Two oil valves hang beside the pivot of a swinging saw, and this part carries them on the rear face of a steel bracket. Distances are from that face and below the pivot axis. The saw valve's centre is at 30 mm out and 141 mm down, with two M8 threads 23 mm above and below it; its body is 48 mm wide and 74 mm high, and a cam on the pivot presses its spool down by 6 mm, so its height must be adjustable by 2 mm each way. The flow valve's centre is at 39 mm out and 200 mm down, with M8 threads 23 mm to either side and a body 74 mm wide and 36 mm high. At the plane where the valves bolt on, the bracket's rear face reaches down only to 154 mm below the pivot axis. We build 400 a year, for outdoor use.

Both valves bolt to one flat face, so one flat plate does the job: 6 mm S235, laser cut, welded by its edge to the bracket and powder coated with it.

The saw valve's height decides when the cam opens it, and welding will not place the plate to a millimetre. Its two holes are therefore upright slots, 9 mm wide and 13 mm long, which let an M8 bolt move at least 2 mm each way. The flow valve needs no setting and gets plain 9 mm holes.

The plate reaches 79 mm out, 3 mm past the flow valve's body. It runs from 218 mm below the pivot to 101 mm at the outer edge, and rises to 71 mm at the bracket. That slope makes it deepest at the bracket, 147 mm, where the weight of valves and hoses bends it most. Only the upper 83 mm of that edge meets the bracket and is welded; the lower 64 mm hangs free below it. With valves and hoses taken as 200 N at 39 mm out, the bending stress over those 83 mm is 200 × 39 / (6 × 83² / 6) = 1.1 MPa, so they are deep enough.

The model, in FreeCAD:

```python
"""Valve plate.

x runs out from the bracket, whose rear face is at x = 1350.
y runs up, and the pivot axis is at y = 836.
"""

import FreeCAD as App
import Part
from FreeCAD import Vector

PLATE, THICK = 6, 10
VALVE_HOLES = [(-23, 0), (23, 0)]
GUARD_Y1 = 1340
CAM_Y = 1380
SAW_VALVE_Z = 695
FLOW_VALVE_AT = (1389, 636)
REAR = GUARD_Y1 + THICK

bores = [(FLOW_VALVE_AT[0] + x, FLOW_VALVE_AT[1] + y) for x, y in VALVE_HOLES]
slots = [(CAM_Y + y, SAW_VALVE_Z + x) for x, y in VALVE_HOLES]  # the saw valve is set to its cam in these


def slot(x, y, length, width):
    """Upright slot through the plate, centred on x, y."""
    r = width / 2
    h = (length - width) / 2
    z = -PLATE / 2
    a, b = Vector(x + r, y + h, z), Vector(x - r, y + h, z)
    c, d = Vector(x - r, y - h, z), Vector(x + r, y - h, z)
    wire = Part.Wire([
        Part.Arc(a, Vector(x, y + h + r, z), b).toShape(),
        Part.LineSegment(b, c).toShape(),
        Part.Arc(c, Vector(x, y - h - r, z), d).toShape(),
        Part.LineSegment(d, a).toShape(),
    ])
    return Part.Face(wire).extrude(Vector(0, 0, PLATE))


def round_corner(shape, x, y, radius):
    """Fillet the upright edge at x, y."""
    corner = Vector(x, y, 0)
    edge = min(shape.Edges, key=lambda e: e.CenterOfMass.distanceToPoint(corner))
    return shape.makeFillet(radius, [edge])


outline = [(REAR, 618), (1429, 618), (1429, 735), (REAR, 765), (REAR, 618)]
profile = Part.makePolygon([Vector(x, y, -PLATE / 2) for x, y in outline])
plate = Part.Face(profile).extrude(Vector(0, 0, PLATE))
plate = round_corner(plate, 1429, 618, 8)
plate = round_corner(plate, 1429, 735, 20)

holes = [Part.makeCylinder(9 / 2, PLATE, Vector(x, y, -PLATE / 2)) for x, y in bores]
holes += [slot(x, y, 13, 9) for x, y in slots]

result = plate.cut(holes)
Part.show(result)
```
